The arms, electronics, battery and foam body of a toy quadcopter meet at one central piece. Datum: where the arms' axes cross; nose at -y, z up.

- Arms: four 4 mm square tubes on the diagonals at z = 0, inner ends 31.5 mm out. Clamps below use two 2 mm screws per arm, 39.5 mm out and 5 mm to each side.
- Each arm's leads, with a 7.4 x 5.3 mm plug, pass up to the board.
- Foam body: rests at z = 3; 2 mm screws at (±38, 0) and (0, ±52). It is hollowed 4.2 mm deep over the middle 56 mm square and the arms.
- Board: seats at z = 6.5, screws on 27 x 47 mm. Its cover: screws at (±21, 0), same level.
- Battery tray: rim at z = -4, screws on 40 x 16 mm; the pack enters from the nose.
- Hold two 1.8 mm power leads at x = -7.4 and -2.6 against pulling.
- Landing: 15 N up on each arm, 187 mm out.
- 50,000 a year.

Landing decides this part. Across the middle, two feet give 2 x 15 x 132 = 3,960 N mm. I carry it in a 52 mm square of ribs, 1.6 mm thick and running from z = -4 to 6.5 over the middle 39 mm of each side. Two ribs alone, drafted to 1.5 mm, see 72 MPa, so I mould it in PA6-GF30. Two sides thicken to 2.6 mm at mid-length, where the melt fronts meet. Short stays carry the square on to the clamp bosses.

Everything else hangs on a 1 mm plate, 96 mm across, with a rim and two lugs for the foam. Ribs and bosses are drafted up and down from the plate, so the mould needs no slides. Each arm lies in an open channel against a split stop that lets its leads by, and an 8 mm square slot passes the plug. Ribs outside the square are shallow and ramp down to it at 30 degrees; at the nose they lead the pack in. A notched rib pinches the power leads by 0.3 mm.

CAD program (CadQuery, mm):

```python
"""Hub frame."""

import math
import cadquery as cq

DRAFT = 1
RIB_DRAFT = 0.6
LEAD_IN = 0.3
ROOT_ROUND, PLAN_ROUND, RIB_END_ROUND = 0.5, 0.7, 0.3  # where a moulded wall stands on another, where ribs meet, and at their ends
WIRE_WAY = 3
ARM_SIDE = 4
ARM_PLAY = 0.15
ARM_SEAT_ROUND = 0.4  # the most that clears the tube's corners
ARM_START = 31.5  # from the middle of the hub
ROTORS = {  # bearing of the arm, angle of the blades, +1 for anticlockwise
    "front left": (-45, 60, -1), "rear left": (45, 87, 1), "rear right": (135, 135, -1), "front right": (-135, 72, 1)}
PLATE_D, PLATE_WALL, RIM_WIDTH = 96, 1, 6  # the hull sits on the rim
PLATE_BOTTOM = ARM_SIDE / 2
PLATE_TOP = PLATE_BOTTOM + PLATE_WALL
FRAME, FRAME_WALL, FRAME_BOTTOM, FRAME_TOP, FRAME_WINDOW = 52, 1.6, -4, 6.5, (35, 41)
FRAME_DEEP, FRAME_LONG, STAY_ROOT, STAY_WALL = 39, 44.2, 14, 1.5  # the sides end inside the channels' walls
KNIT_PAD = (14, 2.6)  # thicker where the melt's fronts meet
RIB_WALL = 1
BOSS = 4.4
SCREW_CLEARANCE = 2.2
FILLED_PILOT = 1.7  # in glass-filled nylon
CHANNEL_WALL, CHANNEL_BOTTOM, CHANNEL_PAD = 1.4, -0.8, 10
CLAMP_X = 39.5
CLAMP_SCREW_PITCH = 10
LEAD_SLOT_X, LEAD_SLOT = 25.8, 8
FIXING_X, FIXING_Y, FIXING_PAD, FIXING_RIB_PITCH = 38, 52, 12, 7
LUG, LUG_RIB_PITCH = (26, 57), 22  # width and reach of the lugs at nose and tail
RIB_RAMP, RIB_RAMP_START, RIB_FOOT = 30, 27.7, 0.6  # the ribs ramp down to the square, and at the nose lead the pack in; the plate reaches so far past each
LEAD_GRIP_Y, LEAD_GRIP_WALL, LEAD_PINCH = -43.5, 2, 0.3  # a notched rib that holds the power leads; it pinches their insulation by so much
HUB_COVER_SCREW_X = 21
TRAY_SCREWS = (40, 16)
BOARD_SCREWS = (27, 47)
GROMMET_D = 5.5
POWER_PADS_AT = (-5, -31)
POWER_PAD_PITCH = 4.8
POWER_WIRE = 1.8


def slope(degrees):
    return math.tan(math.radians(degrees))


def turn(angle):
    return cq.Location((0, 0, 0), (0, 0, 1), angle)


def spot(angle, x, y=0):
    """A place x along a bearing and y across it."""
    return turn(angle) * cq.Location((x, y, 0))


def feet(hub, plate, z):
    """The edges at that level where walls stand on the plate, away from the plate's own edges."""
    rim = cq.Compound.makeCompound([edge for edge in plate.Edges() if abs(edge.Center().z - z) < 0.01])
    return hub.edges().filter(lambda edge: abs(edge.Center().z - z) < 0.01 and edge.distance(rim) > 0.01)


def moved_out(wire, amount):
    """A closed wire moved outward; nothing is left of a hole that is too small to shrink."""
    edges = wire.Edges()
    if len(edges) == 1:  # a circle
        return [cq.Wire.makeCircle(edges[0].radius() + amount, edges[0].Center(), cq.Vector(0, 0, 1))]
    try:
        return wire.offset2D(amount)
    except Exception:
        return []


def grown(outline, *amounts):
    """An outline moved outward by each amount in turn: out and back rounds its inside corners, in and back the others."""
    for amount in amounts:
        outline = [
            cq.Face.makeFromWires(
                moved_out(face.outerWire(), amount)[0],
                [hole for wire in face.innerWires() for hole in moved_out(wire, -amount)])
            for face in outline]
    return outline


def drafted(outline, start, end, angle):
    """An outline of lines and arcs drawn from one level to another, rooted in the plate; its walls lean in by the angle."""
    height = abs(end - start)
    root = start - math.copysign(PLATE_WALL / 2, end - start)
    solids = []
    for face in outline:
        prism = cq.Solid.extrudeLinear(face.moved(cq.Location((0, 0, root))), cq.Vector(0, 0, end - root))
        edges = [edge for edge in prism.Edges() if abs(edge.Center().z - end) < 0.01]
        # A chamfer as high as the wall; its first length lies on whichever face the prism lists first
        walls_first = abs(prism.Faces()[-1].Center().z - (root + end) / 2) > 0.01
        along, across = (height, height * slope(angle)) if walls_first else (height * slope(angle), height)
        solids.append(prism.chamfer(along, across, edges))
    return cq.Workplane("XY").newObject(solids)


def tapered(start, start_size, end, end_size):
    """A block between two rectangles at two levels."""
    return (
        cq.Workplane("XY").workplane(offset=start).rect(*start_size)
        .workplane(offset=end - start).rect(*end_size)
        .loft(ruled=True).val())


def rounded(x, y, radius):
    """A rectangle with round corners."""
    return list(cq.Sketch().rect(x, y).vertices().fillet(radius))[0]


def grid(x_pitch, y_pitch):
    return [(x * x_pitch / 2, y * y_pitch / 2) for x, y in ((1, -1), (1, 1), (-1, 1), (-1, -1))]


BEARINGS = [bearing for bearing, _, _ in ROTORS.values()]


def beside_arms(x, y):
    """A place on each side of each arm."""
    return [spot(bearing, x, side * y) for bearing in BEARINGS for side in (-1, 1)]


CLAMP_SCREWS = [place.toTuple()[0][:2] for place in beside_arms(CLAMP_X, CLAMP_SCREW_PITCH / 2)]
HUB_COVER_SCREWS = [(side * HUB_COVER_SCREW_X, 0) for side in (1, -1)]
FIXINGS = [(FIXING_X, 0), (0, FIXING_Y), (-FIXING_X, 0), (0, -FIXING_Y)]
POWER_PADS = [(POWER_PADS_AT[0] + side * POWER_PAD_PITCH / 2, POWER_PADS_AT[1]) for side in (-1, 1)]


def rib_plan(*groups):
    """Ribs (places, (size in x, size in y)) and bosses (places, diameter) as one outline with round corners."""
    plan = cq.Sketch()
    for places, size in groups:
        plan = plan.push(places)
        plan = plan.rect(*size) if isinstance(size, tuple) else plan.circle(size / 2)
        plan = plan.reset()
    return grown(list(plan.clean()), PLAN_ROUND, -PLAN_ROUND - RIB_END_ROUND, RIB_END_ROUND)


def hub_rib_plans():
    """The ribs and bosses on the hub's plate, those under it, and all together."""
    reach, start = PLATE_D / 2 - 1, ARM_START - RIB_WALL - 0.4
    sides = [spot(angle, 0, FRAME / 2) for angle in range(0, 360, 90)]
    root, boss = (STAY_ROOT, FRAME / 2), CLAMP_SCREWS[3]
    run, rise = boss[0] - root[0], boss[1] - root[1]
    middle, lean = (root[0] + run / 2, root[1] + rise / 2), math.degrees(math.atan2(rise, run))
    stays = [spot(angle, side * middle[0], middle[1]) * turn(side * lean) for angle in range(0, 360, 90) for side in (-1, 1)]
    # The square, the stays that carry its sides on to the clamps' bosses, and a channel for each arm
    both = [(sides, (FRAME_LONG, FRAME_WALL)), (sides[1::2], KNIT_PAD), (stays, (math.hypot(run, rise), STAY_WALL)), (CLAMP_SCREWS, BOSS),
            (beside_arms((start + reach) / 2, (ARM_SIDE + ARM_PLAY + CHANNEL_WALL) / 2), (reach - start, CHANNEL_WALL))]
    # A tie between each arm's bosses, and the bosses of cover and board
    over = [([spot(bearing, CLAMP_X) for bearing in BEARINGS], (2 * RIB_WALL, CLAMP_SCREW_PITCH)), (HUB_COVER_SCREWS, BOSS), (grid(*BOARD_SCREWS), GROMMET_D - 0.5)]
    # Ribs under the lugs, the grip for the power leads, a rail over the battery, spokes under the hull's fixings, and the tray's bosses
    under = [(grid(LUG_RIB_PITCH, LUG[1] + FRAME / 2 - 1.5), (RIB_WALL + 0.2, LUG[1] - FRAME / 2 - 1.5)), ([(0, LEAD_GRIP_Y)], (LUG_RIB_PITCH, LEAD_GRIP_WALL)),
             ([(0, 0)], (RIB_WALL, FRAME)), (grid(reach + FRAME / 2, FIXING_RIB_PITCH), (reach - FRAME / 2, RIB_WALL)), (grid(*TRAY_SCREWS), BOSS)]
    return rib_plan(*both, *over), rib_plan(*both, *under), rib_plan(*both, *over, *under)


def hub_step():
    """The room under the shallow ribs: only the square is deep, as far as the clamps allow."""
    depth = CHANNEL_BOTTOM - FRAME_BOTTOM + 1
    bottom = CHANNEL_BOTTOM - depth
    step = cq.Workplane("XY").workplane(offset=bottom).circle(2 * LUG[1]).extrude(depth)
    sizes = [
        (FRAME_DEEP + 2 * (z - CHANNEL_BOTTOM) * slope(DRAFT), 2 * (RIB_RAMP_START + (z - FRAME_BOTTOM) / slope(RIB_RAMP)))
        for z in (CHANNEL_BOTTOM, bottom)]
    deep = tapered(CHANNEL_BOTTOM, sizes[0], bottom, sizes[1])
    for angle in (0, 90):
        step = step.cut(cq.Workplane(obj=deep.moved(turn(angle))))
    spread = 2 * depth * slope(DRAFT)
    pad = tapered(CHANNEL_BOTTOM, (PLATE_D / 2, CHANNEL_PAD), bottom, (PLATE_D / 2 + spread, CHANNEL_PAD + spread))
    for bearing in BEARINGS:
        step = step.union(cq.Workplane(obj=pad.moved(spot(bearing, LEAD_SLOT_X + PLATE_D / 4))))
    return step


def hub_plate(together):
    """A rim with two lugs, a square and spokes."""
    lugs = rounded(LUG[0], 2 * LUG[1], 2)
    window = rounded(*FRAME_WINDOW, 2)
    lead_slot = rounded(LEAD_SLOT, LEAD_SLOT, 1)
    sketch = (
        cq.Sketch()
        .circle(PLATE_D / 2)
        .each(lambda place: lugs.moved(place))
        .circle(PLATE_D / 2 - RIM_WIDTH, mode="s")
        .rect(FRAME, FRAME)
        .rect(PLATE_D - RIM_WIDTH, FIXING_PAD)
        .rect(PLATE_D - RIM_WIDTH, CHANNEL_PAD, angle=45)
        .rect(PLATE_D - RIM_WIDTH, CHANNEL_PAD, angle=135)
        .each(lambda place: window.moved(place), mode="s")
        .push([spot(bearing, LEAD_SLOT_X) for bearing in BEARINGS])  # a motor's plug passes here
        .each(lambda place: lead_slot.moved(place), mode="s")
        .reset()
        .clean()
    )
    faces = [*sketch, *grown(together, RIB_FOOT)]
    plate = faces[0].fuse(*faces[1:]).clean().Faces()[0]
    holes = [wire for wire in plate.innerWires() if wire.Length() >= 2 * LEAD_SLOT]  # the nooks behind the stays have a floor
    outline = grown([cq.Face.makeFromWires(plate.outerWire(), holes)], ROOT_ROUND, -ROOT_ROUND)[0]
    return cq.Solid.extrudeLinear(outline.moved(cq.Location((0, 0, PLATE_BOTTOM))), cq.Vector(0, 0, PLATE_WALL)).clean()


def make_hub_frame():
    over, under, together = hub_rib_plans()
    plate = hub_plate(together)
    hub = cq.Workplane(obj=plate).union(drafted(over, PLATE_TOP, FRAME_TOP, RIB_DRAFT))
    hub = feet(hub, plate, PLATE_TOP).fillet(ROOT_ROUND)
    hub = hub.union(drafted(under, PLATE_BOTTOM, FRAME_BOTTOM, RIB_DRAFT))
    hub = hub.union(drafted(rib_plan((HUB_COVER_SCREWS, BOSS)), PLATE_BOTTOM, CHANNEL_BOTTOM, RIB_DRAFT))
    hub = feet(hub, plate, PLATE_BOTTOM).fillet(ARM_SEAT_ROUND)
    hub = hub.cut(hub_step())

    # For each arm a stop that lets the leads by, and the channel's lead-in
    stop_end = CHANNEL_BOTTOM + 0.2
    stop_tip = RIB_WALL - 2 * (PLATE_BOTTOM - stop_end) * slope(RIB_DRAFT)
    stop = tapered(PLATE_BOTTOM, (RIB_WALL, RIB_WALL), stop_end, (stop_tip, stop_tip))
    places = beside_arms(ARM_START - RIB_WALL / 2, (WIRE_WAY + RIB_WALL) / 2)
    hub = hub.union(cq.Workplane("XY").newObject([stop.moved(place) for place in places]))
    half = (ARM_SIDE + ARM_PLAY) / 2 + LEAD_IN
    lead_in = (
        cq.Workplane("YZ", origin=(ARM_START, 0, 0))
        .polyline([
            (-half, CHANNEL_BOTTOM), (half, CHANNEL_BOTTOM),
            (half - 2 * LEAD_IN, CHANNEL_BOTTOM + 2 * LEAD_IN), (-half + 2 * LEAD_IN, CHANNEL_BOTTOM + 2 * LEAD_IN)])
        .close()
        .extrude(PLATE_D / 2 - ARM_START))
    for bearing in BEARINGS:
        hub = hub.cut(lead_in.rotate((0, 0, 0), (0, 0, 1), bearing))

    # The power leads' notches, each with a lead-in
    half = (POWER_WIRE - LEAD_PINCH) / 2
    for x, _ in POWER_PADS:
        notch = (
            cq.Workplane("XZ", origin=(x, LEAD_GRIP_Y, 0))
            .polyline([
                (-half - LEAD_IN, CHANNEL_BOTTOM), (half + LEAD_IN, CHANNEL_BOTTOM), (half, CHANNEL_BOTTOM + LEAD_IN),
                (half, PLATE_BOTTOM), (-half, PLATE_BOTTOM), (-half, CHANNEL_BOTTOM + LEAD_IN)])
            .close()
            .extrude(LEAD_GRIP_WALL, both=True))
        hub = hub.cut(notch)

    pilots = [*CLAMP_SCREWS, *grid(*TRAY_SCREWS), *grid(*BOARD_SCREWS), *HUB_COVER_SCREWS]
    hub = hub.cut(cq.Workplane("XY").pushPoints(pilots).circle(FILLED_PILOT / 2).extrude(10, both=True))
    hub = hub.cut(cq.Workplane("XY").pushPoints(FIXINGS).circle(SCREW_CLEARANCE / 2).extrude(10, both=True))
    return hub


result = make_hub_frame()
```
